Under the middle of a laser cutter's slat table runs a steel cross tube, 100 mm wide, that the laser would slowly cut through. We need a shield over it that the operator can change without tools when it is burnt.

Take the tube's centreline and top face as datum. Two upright plates, 6.35 mm thick, run along the tube, centred 35 mm either side, with their tops 50 mm up; the shield may rest on these. The slats' lower edges are 95 mm up. Slotted plates cross the tube and divide its length into three bays, the outer two 498.6 mm clear and the middle one 503.6 mm.

Slag should fall clear of the tube on both sides. The only loads are slag and the part's own weight. Each bay takes one: 300 a year, plus spares.

The shield is there to be burnt, so it should be plain, thick enough to last and quick to lift out. I use 3 mm S235, laser-cut and left bare, because paint would only burn off.

One 90° fold along the middle makes a roof. Its 45° slopes shed slag, and each side reaches 62 mm from the centreline, 12 mm beyond the tube. It sits astride the outer top corners of the two upright plates. That centres it and holds it down by its own weight of about 2 kg, without screws that would fuse in place.

Resting there, its ridge comes about 90 mm above the tube and stays some 5 mm below the slats. A length of 496 mm leaves 2.6 mm in the outer bays and more in the middle one, so a single size fits all three.

The part in build123d (millimetres):

```python
"""Bearer roof. x runs across the tube and y along it, from the middle of the roof's length. z = 0 is where the undersides of the two slopes would meet in a sharp corner, 88.2 above the tube's top face."""

import math
from build123d import *

SKIN = 1.9
PLATE = 3.04
HEAVY = 6.35
BEND_RADIUS = {SKIN: 3, PLATE: 4, HEAVY: 8}
ROOF_LENGTH, ROOF_HALF = 496, 60


def shrunk(outline, amounts):
    """A polygon whose edges have each moved inward by their amount."""
    points = [Vector(*p) for p in outline]
    ways = [(b - a).normalized() for a, b in zip(points, points[1:] + points[:1])]
    hand = math.copysign(1, sum(a.cross(b).Z for a, b in zip(points, points[1:] + points[:1])))
    moved = [p + (ways[k] * amounts[k - 1] - ways[k - 1] * amounts[k]) * (hand / ways[k - 1].cross(ways[k]).Z) for k, p in enumerate(points)]
    return [(p.X, p.Y) for p in moved]


def both(half):
    return -half, half


def prism(plane, outline, thickness):
    with BuildSketch(plane) as section:
        Polygon(*outline, align=None)
    extrude(section.sketch, thickness, dir=plane.z_dir)


def flange(*legs, short=(0, 0)):
    """Legs as (length, angle), measured to the sharp corners; short: how far it stops before the edge's two ends."""
    return legs, short


def sheet(t, plane, outline, flanges, radii=()):
    """A base face with edge flanges, given by the edge's number. The metal lies on the plane's upper side, and a positive angle folds that way. Flanges that meet are mitred.

    radii: the inside radii of a flange's bends after its first, where they are not the usual one."""

    def setback(angle, inside=BEND_RADIUS[t]):
        return (inside + t * (angle > 0)) * math.tan(math.radians(abs(angle)) / 2)

    count = len(outline)
    base = shrunk(outline, [setback(flanges[k][0][0][1]) if k in flanges else 0 for k in range(count)])
    prism(plane, base, t)
    corners = [plane.from_local_coords(p) for p in base]
    ways = [(corners[(k + 1) % count] - corners[k]).normalized() for k in range(count)]
    hand = math.copysign(1, sum(ways[k - 1].cross(ways[k]).dot(plane.z_dir) for k in range(count)))
    for k, (legs, short) in flanges.items():
        along, up = ways[k], plane.z_dir
        out = along.cross(up) * hand
        a, b = corners[k] + along * short[0], corners[(k + 1) % count] - along * short[1]
        mitres = []
        for other in ((k - 1) % count, (k + 1) % count):
            corner = math.radians(along.get_angle(ways[other]))
            mitres.append((0.97 * math.tan(corner / 2) if other in flanges and flanges[other][0] == legs else -1 / math.tan(corner)) * math.cos(math.radians(legs[0][1])))
        insides = [BEND_RADIUS[t], *radii] + [BEND_RADIUS[t]] * len(legs)
        for (length, angle), (_, following), inside, next_inside in zip(legs, [*legs[1:], (0, 0)], insides, insides[1:]):
            centre = up * (inside + t if angle > 0 else -inside)
            spin = Axis((0, 0, 0), out.cross(up) * math.copysign(1, angle))
            revolve(Face(Wire.make_polygon([a, b, b + up * t, a + up * t])), Axis(a + centre, spin.direction), abs(angle))
            step = centre - centre.rotate(spin, abs(angle))
            a, b, out, up = a + step, b + step, out.rotate(spin, abs(angle)), up.rotate(spin, abs(angle))
            flat = length - setback(angle, inside) - setback(following, next_inside)
            tips = a + (out - along * mitres[0]) * flat, b + (out + along * mitres[1]) * flat
            extrude(Face(Wire.make_polygon([a, b, tips[1], tips[0]])), t, dir=up)
            a, b = tips


def strip(t, plane, points, width, radii=()):
    """A strip folded along the points of its section, centred on the plane; the metal lies to their left."""
    runs = [plane.from_local_coords(b) - plane.from_local_coords(a) for a, b in zip(points, points[1:])]
    legs = [(b.length, math.degrees(math.atan2(a.cross(b).dot(plane.z_dir), a.dot(b)))) for a, b in zip(runs, runs[1:])]
    first = Plane(plane.from_local_coords(points[0]), runs[0], plane.z_dir.cross(runs[0]))
    sheet(t, first, oblong((0, runs[0].length), both(width / 2)), {1: flange(*legs)}, radii)


def oblong(x, y):
    return [(x[0], y[0]), (x[1], y[0]), (x[1], y[1]), (x[0], y[1])]


with BuildPart() as roof:
    strip(PLATE, Plane.XZ, [(-ROOF_HALF, -ROOF_HALF), (0, 0), (ROOF_HALF, -ROOF_HALF)], ROOF_LENGTH)

result = roof.part
```
